- Closes the rear of an air cylinder and holds that end's air port and cushion. Datum: the barrel's end face and the axis.
- Barrel: bore 40 mm, 57 mm square with crowned faces, M6 threads 20 deep on a 38 mm square.
- The piston's buffer lands 4.5 mm inside the barrel. A 20 mm boss then reaches 19.5 mm behind the datum.
- Cushion seal 20 x 28 x 5.5, floating; cover O-ring 37.5 x 1.5.
- On top: a G1/4 flow valve with a 17 mm sealing ring, and beside it a needle valve with M5 x 0.5 thread, set by a 3 mm screwdriver. The needle's head, for a 6 mm bore, ends 11 mm over its seat when shut and lifts 1.5 mm, up to a pressed-in ring 8 x 1.5 under a circlip 8 x 0.8.
- The machine bed lies 29 mm under the axis.
- Pressure 12 bar, proof 18 bar, which pushes with 2,260 N.
- Washed daily. Yearly need: 500.

A spigot, a stepped chamber and two holes from above leave little constant section, so I mill the cap from square 6061-T6 bar and powder coat its outside. The spigot, the face round it, the seat of the valve's ring and all holes are masked, as a coat of 0.06 mm or more would use up the spigot's 0.05 mm of play a side and could chip under the ring and leak.

It repeats the barrel's outline and is 33 mm long. The 39.9 mm spigot stands 4.5 mm into the bore, carries the O-ring and gives the buffer its stop. The chamber, 23 mm across, ends 22 mm behind the datum. That clears the boss by 2.5 mm and leaves an 11 mm end wall.

The valve's ring can't seal on a crowned face. A flat 0.7 mm deep is about 33 mm wide there, enough for a 17 mm ring whose edge lies 15 mm off the middle. A 2 mm duct leads trapped air from the spigot's face to the needle.

Four M6 screws sit in counterbores 7 mm deep. At proof pressure each takes 565 N, or 28 MPa.

CAD program (CadQuery, mm):

```python
"""Rear cap. x = 0 is the barrel's end face; x runs rearward, away from the barrel, and z up from the axis."""

import math
import cadquery as cq

BORE = 40
HEIGHT = 58  # twice the axis's height over the machine's bed
EDGE = 0.3  # broken edge
LEAD = 0.5  # lead-in of bores and spigots
PLAY = 0.05  # running and slip fits, off the shaft
DRILL_POINT = 140
BARREL_H = HEIGHT - 1  # barrel and cap stay clear of the machine's bed
CROWN_R = 200
CORNER_R = 7
TIE_PITCH = 38
TIE_HOLE_D = 6.4
TIE_HEAD_D, TIE_HEAD_DEPTH = 11, 7
CAP_L, CAP_EDGE = 33, 1
CAP_FLAT_FROM, CAP_FLAT_TO, CAP_FLAT_DEPTH = 3.5, 27, 0.7  # seat of the rear valve
CAP_TOP = BARREL_H / 2 - CAP_FLAT_DEPTH
SPIGOT_L, SPIGOT_D = 4.5, BORE - 2 * PLAY
COVER_GROOVE_D, COVER_GROOVE_W, COVER_GROOVE_IN = 37.6, 2, 1.5  # for its O-ring
CHAMBER_D, CHAMBER_L = 23, 26.5  # takes the cushion boss
CUSHION_GROOVE_D, CUSHION_GROOVE_W, CUSHION_LIP, MOUTH_D = 28, 6, 2, 24
PORT_D = 13.16
PORT_DRILL = 11.8
PORT_DEPTH, PORT_DRILL_DEPTH, PORT_PASSAGE_D = 11, 13.5, 6.8
REAR_PORT_X = 14
PORT_Y, NEEDLE_Y = 6.5, -8.5
DUCT_D, DUCT_Z = 2, 13.6  # from the spigot's face to the needle
RETAINER_D = 8
RETAINER_T = 1.5
CIRCLIP_GROOVE_D, CIRCLIP_GROOVE_W = 8.4, 0.9  # over the retainer, for a circlip 8 x 0.8 to DIN 472
SEAT_Z, SEAT_D = 12, 2.5
NEEDLE_M = 5
NEEDLE_DRILL = 4.5
NEEDLE_TAP_FROM, NEEDLE_TAP_TO = 19.8, 14
NEEDLE_BORE, NEEDLE_TRAVEL = 6, 1.5
HEAD_TO = 11
RETAINER_Z = SEAT_Z + HEAD_TO + NEEDLE_TRAVEL
CIRCLIP_Z = RETAINER_Z + RETAINER_T
TIES = [(y * TIE_PITCH / 2, z * TIE_PITCH / 2) for y, z in ((-1, 1), (1, 1), (1, -1), (-1, -1))]
CENTRE = [(0, 0)]


def cone_depth(d):
    """Length of a drill's point."""
    return d / 2 / math.tan(math.radians(DRILL_POINT / 2))


def round_piece(*corners):
    """A round piece about z, from the (diameter, z) corners of its half section."""
    return cq.Workplane("XZ").polyline([(d / 2, z) for d, z in corners]).close().revolve(360, (0, 0), (0, 1)).val()


def ahead(x, spots=CENTRE):
    """Places at (y, z) spots on a face at x that looks along +x."""
    return [cq.Location((x, y, z), (0, 90, 0)) for y, z in spots]


def behind(x, spots=CENTRE):
    """Places at (y, z) spots on a face at x that looks along -x."""
    return [cq.Location((x, y, z), (0, -90, 0)) for y, z in spots]


def bore(body, places, *steps):
    """Cuts a stepped hole of (diameter, depth) corners into the face at each place."""
    tool = round_piece((0, 0), *[(d, -depth) for d, depth in steps], (0, -steps[-1][1]))
    for place in places:
        body = body.cut(tool.moved(place))
    return body


def mouth(d, lead=LEAD):
    return (d + 2 * lead, 0), (d, lead)


def grooved(d, root, start, width):
    """The corners of a groove in a bore or a shaft of diameter d."""
    return (d, start), (root, start), (root, start + width), (d, start + width)


def barrel_outline():
    """A square with crowned faces and rounded corners."""
    crown = BARREL_H / 2
    behind_axis = CROWN_R - crown
    corner = (math.sqrt(2 * CROWN_R**2 - behind_axis**2) - behind_axis) / 2
    return (
        cq.Sketch()
        .arc((corner, corner), (0, crown), (-corner, corner))
        .arc((-corner, corner), (-crown, 0), (-corner, -corner))
        .arc((-corner, -corner), (0, -crown), (corner, -corner))
        .arc((corner, -corner), (crown, 0), (corner, corner))
        .assemble()
        .vertices()
        .fillet(CORNER_R)
        .reset()
    )


def cover_end(body, port_x, top):
    """What the cap has at the barrel's end, x = 0: spigot, cushion chamber, port and needle valve."""
    spigot = round_piece((0, 0), (SPIGOT_D, 0), *grooved(SPIGOT_D, COVER_GROOVE_D, COVER_GROOVE_IN, COVER_GROOVE_W),
                         (SPIGOT_D, SPIGOT_L - EDGE), (SPIGOT_D - 2 * EDGE, SPIGOT_L), (0, SPIGOT_L))
    body = body.union(cq.Workplane(obj=spigot.moved(behind(0)[0])))
    seal_to = CUSHION_LIP + CUSHION_GROOVE_W
    body = bore(body, behind(-SPIGOT_L), *mouth(MOUTH_D, EDGE), (MOUTH_D, CUSHION_LIP), (CUSHION_GROOVE_D, CUSHION_LIP), (CUSHION_GROOVE_D, seal_to),
                (CHAMBER_D, seal_to), (CHAMBER_D, CHAMBER_L))
    body = bore(body, [cq.Location((port_x, PORT_Y, top))], *mouth(PORT_D, EDGE), (PORT_D, PORT_DEPTH), (PORT_DRILL, PORT_DEPTH), (PORT_DRILL, PORT_DRILL_DEPTH),
                (PORT_PASSAGE_D, PORT_DRILL_DEPTH + cone_depth(PORT_DRILL - PORT_PASSAGE_D)), (PORT_PASSAGE_D, top))
    body = bore(body, [cq.Location((port_x, NEEDLE_Y, top))], *mouth(RETAINER_D, EDGE),
                *grooved(RETAINER_D, CIRCLIP_GROOVE_D, top - CIRCLIP_Z - CIRCLIP_GROOVE_W, CIRCLIP_GROOVE_W),
                (RETAINER_D, top - RETAINER_Z), (NEEDLE_BORE + 2 * EDGE, top - RETAINER_Z),
                (NEEDLE_BORE, top - RETAINER_Z + EDGE), (NEEDLE_BORE, top - NEEDLE_TAP_FROM), (NEEDLE_M, top - NEEDLE_TAP_FROM), (NEEDLE_M, top - NEEDLE_TAP_TO),
                (NEEDLE_DRILL, top - NEEDLE_TAP_TO), (NEEDLE_DRILL, top - SEAT_Z), (SEAT_D, top - SEAT_Z), (SEAT_D, top))
    return bore(body, behind(-SPIGOT_L, [(NEEDLE_Y, DUCT_Z)]), (DUCT_D, 0), (DUCT_D, SPIGOT_L + port_x))


cap = cq.Workplane("YZ").placeSketch(barrel_outline()).extrude(CAP_L).faces(">X").edges().chamfer(CAP_EDGE)
cap = cap.cut(
    cq.Workplane("XY", origin=((CAP_FLAT_FROM + CAP_FLAT_TO) / 2, 0, CAP_TOP))
    .box(CAP_FLAT_TO - CAP_FLAT_FROM, BARREL_H, 2 * CAP_FLAT_DEPTH, centered=(True, True, False))
)
cap = cover_end(cap, REAR_PORT_X, CAP_TOP)
cap = bore(cap, ahead(CAP_L, TIES), *mouth(TIE_HEAD_D, EDGE), (TIE_HEAD_D, TIE_HEAD_DEPTH), (TIE_HOLE_D, TIE_HEAD_DEPTH), (TIE_HOLE_D, CAP_L))

result = cap
```
